To lock a battery pack in its bay, this piece slides 2.8 mm across the pack's front end and catches a lip of the bay, holding against a 50 N pull along the pack; when the pack is pushed home, the same lip must drive it in. Measured from the inner face of the side wall, the wall's outside is 1.2 mm out, its opening is 3.9 mm along the pull and 6.4 mm high, and the bay's pocket reaches 3.8 mm out; inside, the channel is 3.9 × 8.4 mm. A finger button snaps through a 3.2 × 3.4 hole centred 6.0 mm in and grips a thickness of 3.4 mm, and a coil spring, 2.4 mm inside and 3.2 outside, pushes with 2.5 to 5.4 N from a slotted seat 27 mm in. The pack is made 30,000 times a year and must use V-0 plastics.

PA6 V0 slides dry against the plastic case, and injection moulding makes nose, body and spring guide in one piece.

The body is 16 × 3.4 × 8 mm, and its shoulder stops on the side wall. The nose reaches 3.5 mm out from there, so the 2.8 mm stroke brings it about 0.5 mm below the outer face. Its catch face is square to the pull. The other side is a ramp of about 42°, which lets the lip push the bolt in. With all 50 N at the very tip, the worst section is 1.0 mm thick and sees 22 MPa.

A 2 mm rod, 13.5 mm long, runs through the spring and on through the seat's slot, so the coil cannot buckle. Pockets 1.9 mm deep leave 1.5 mm walls beside the button's hole and keep the thickness even.

The part in OpenSCAD (millimetres):

```openscad
// Latch bolt. Its origin is the middle of its shoulder; the nose points to -x.

$fn = 96;

WIDTH = 40;
SEAM = 4.5;
WALL = 1.1;
DRAFT = 1;
SIDE = WIDTH / 2;
IN_SIDE = SIDE - WALL;
LATCH_Z = 10.8;
TRAVEL = 2.8;
WINDOW_X = [-17, -6.4];
BUTTON_L = 7;
BUTTON_X = WINDOW_X[1] - TRAVEL - BUTTON_L / 2;
NOSE_H = 6;
NOSE_OUT = 2.2;
NOSE_LAND = 0.5;
RAMP_L = 2.6;
BOLT_L = 16;
BOLT_T = 3.4;
BOLT_H = 8;
BOLT_WALL = 1.5;
BOLT_X = -IN_SIDE + (LATCH_Z + BOLT_H / 2 - SEAM) * tan(DRAFT);  // its shoulder, on the side wall
SOCKET_W = 3.2;
SOCKET_H = 3.4;
ROD_D = 2;
ROD_L = 13.5;

tip = -SIDE - NOSE_OUT - BOLT_X;
socket = BUTTON_X - BOLT_X;
eps = 0.01;

// nose: a square catch face at -y, toward the pack's front end, and a ramp at +y that begins inside the wall
module nose() {
    linear_extrude(NOSE_H, center = true)
        polygon([
            [eps, -BOLT_T / 2],
            [eps, BOLT_T / 2],
            [tip + RAMP_L, BOLT_T / 2],
            [tip, NOSE_LAND - BOLT_T / 2],
            [tip, -BOLT_T / 2],
        ]);
}

module rod() {
    translate([BOLT_L - eps, 0, 0])
        rotate([0, 90, 0])
            cylinder(d = ROD_D, h = ROD_L + eps);
}

// A pocket from x0 to x1, open at +y, that narrows with depth.
module pocket(x0, x1) {
    depth = BOLT_T - BOLT_WALL;
    mouth = [x1 - x0, BOLT_H - 2 * BOLT_WALL];
    outer = [for (s = mouth) s + 2 * eps * tan(DRAFT)];
    floor_size = [for (s = mouth) s - 2 * depth * tan(DRAFT)];

    translate([(x0 + x1) / 2, BOLT_T / 2 + eps, 0])
        rotate([90, 0, 0])
            linear_extrude(depth + eps, scale = [floor_size[0] / outer[0], floor_size[1] / outer[1]])
                square(outer, center = true);
}

difference() {
    union() {
        translate([0, -BOLT_T / 2, -BOLT_H / 2])
            cube([BOLT_L, BOLT_T, BOLT_H]);
        nose();
        rod();
    }

    // socket for the button, and pockets that keep the walls even
    translate([socket, 0, 0])
        cube([SOCKET_W, BOLT_T + 2 * eps, SOCKET_H], center = true);
    pocket(BOLT_WALL, socket - SOCKET_W / 2 - BOLT_WALL);
    pocket(socket + SOCKET_W / 2 + BOLT_WALL, BOLT_L - BOLT_WALL);
}
```
